The painted body panels of a warehouse truck are 2.3 mm sheet steel and must show no screws. They need small brackets behind them that reach to the frame.

- One bracket design for all eight places, so 1,200 a year.
- It joins the panel's inner face at a right angle and lies flat on the frame.
- The frame has an M6 thread at each place, 25 mm in from the panel's inner face.
- Reach no more than 45 mm in from the panel, and be no wider than 50 mm.
- People lean on the panels: allow 500 N on one bracket, square to its flat side.
- The panel is powder-coated after the bracket is on.

With eight per truck, the bracket should need no bending and no hand. A flat tab does: laser-cut from 4.76 mm S235, welded by its edge to the panel, and coated with it. It is symmetrical, so either face can lie on the frame.

The tab is 40 mm wide and 38 mm long. The wide root gives a weld that resists twisting. The hole is 25 mm from the root and 6.6 mm across, which leaves 0.6 mm of play round the M6 screw for setting the panel. Beyond the hole 9.7 mm of metal remain, and the outer corners are rounded by 8 mm.

The worst section is across the hole, 33.4 mm net. With 500 N at the panel, the stress is 500 x 25 / (33.4 x 4.76² / 6) = 99 MPa, under half the yield of mild steel.

The part in build123d (millimetres):

```python
"""Wrap lug."""

from build123d import *

T5 = 4.76
CLEAR = {3: 3.4, 4: 4.5, 5: 5.5, 6: 6.6, 8: 9, 10: 11, 12: 13.5, 16: 17.5, 20: 21}
LUG_HOLE = 25


def shape(plane, *points):
    """A face through (u, v) corners; a third number rounds that corner."""
    with BuildSketch() as sketch:
        Polygon(*(p[:2] for p in points), align=None)
        for u, v, radius in (p for p in points if len(p) > 2):
            fillet(sketch.vertices().sort_by_distance((u, v, 0))[0], radius)
    face = sketch.sketch.face()
    return plane * (face if face.normal_at().Z > 0 else -face)


def both_ways(*points):
    """A whole outline from its right half."""
    return [*points, *((-p[0], *p[1:]) for p in reversed(points))]


def flat(plane, t, points, mode=Mode.ADD):
    extrude(shape(plane, *points), t, mode=mode)


def rod(d, z0, z1, spots=((0, 0),), plane=Plane.XY, mode=Mode.ADD):
    with Locations(plane.offset((z0 + z1) / 2)), Locations(*spots):
        Cylinder(d / 2, z1 - z0, mode=mode)


def drill(plane, d, spots=((0, 0),), depth=60):
    rod(d, -depth, depth, spots, plane, Mode.SUBTRACT)


with BuildPart() as p:
    flat(Plane.XY, T5, both_ways((20, 0), (20, LUG_HOLE + 13, 8)))
    drill(Plane.XY, CLEAR[6], [(0, LUG_HOLE)])

result = p.part
```
